A sprung bearing holder is clamped into the base of a vacuum pump by its rim, and this is the nut that does it. Zero is the rim's lower face; depths run down.

The rim is 26 mm inside and 30 outside. Everything within 26 mm is on springs, moves 0.15 mm sideways and must stay free. A nose on the holder, 19.2 mm across, sticks down 2.5 mm. The body is aluminium, threaded M32 x 1 from 0.6 to 6.7. An oil cup's top comes to 7.2. Oil thrown through the bearing has to get back down into that cup.

The nut comes off at each bearing change, about every 25,000 hours, worked from below in a narrow bore. It sees pump oil and backing vacuum. 4,000 are needed each year.

It must press on a narrow ring and touch nothing inside it. The upper face is therefore recessed 0.2 mm within 26 mm, so that only the rim is clamped. The 20 mm bore clears the holder's nose by 0.4 mm all round, more than the 0.15 mm it can move.

The body's thread stops short of the rim, so the nut ends in a plain nose, 29.6 mm across, which reaches past the last turns. The whole nut is 6.7 mm long and stays 0.5 mm off the oil cup.

Four 3 mm holes on a 25 mm circle go right through. They take a pin spanner, as there is no room for a hexagon outside, and they let the oil drain.

303 stainless turns and threads easily, does not rust and stands repeated use of the spanner.

CAD program (CadQuery, mm):

```python
"""Retaining nut. Z runs up from its lower face; the rim's lower face, the brief's zero, is at Z = 6.7."""

import cadquery as cq

SUPPORT_D = 30
SUPPORT_GAP = 0.2
RIM_ID = 26
RETAINER_D = 32
RETAINER_ID = 20
RETAINER_H = 6.7
RETAINER_NOSE = 2.5
RETAINER_PCD = 25
PIN_D = 3


RETAINER_OUT = [(SUPPORT_D / 2 - 0.2, RETAINER_H), (SUPPORT_D / 2 - 0.2, RETAINER_H - RETAINER_NOSE + 0.6), (RETAINER_D / 2 - 0.6, RETAINER_H - RETAINER_NOSE + 0.6),
                (RETAINER_D / 2, RETAINER_H - RETAINER_NOSE), (RETAINER_D / 2, 0)]
RETAINER_IN = [(RIM_ID / 2, RETAINER_H), (RIM_ID / 2, RETAINER_H - SUPPORT_GAP), (RETAINER_ID / 2, RETAINER_H - SUPPORT_GAP), (RETAINER_ID / 2, 0)]

result = (
    cq.Workplane("XZ")
    .polyline(RETAINER_OUT + RETAINER_IN[::-1])
    .close()
    .revolve(360, (0, 0, 0), (0, 1, 0))
    .faces("<Z")
    .workplane(origin=(0, 0, 0))
    .polarArray(RETAINER_PCD / 2, 0, 360, 4)  # for the pin spanner; the oil drains through them
    .hole(PIN_D)
)
```
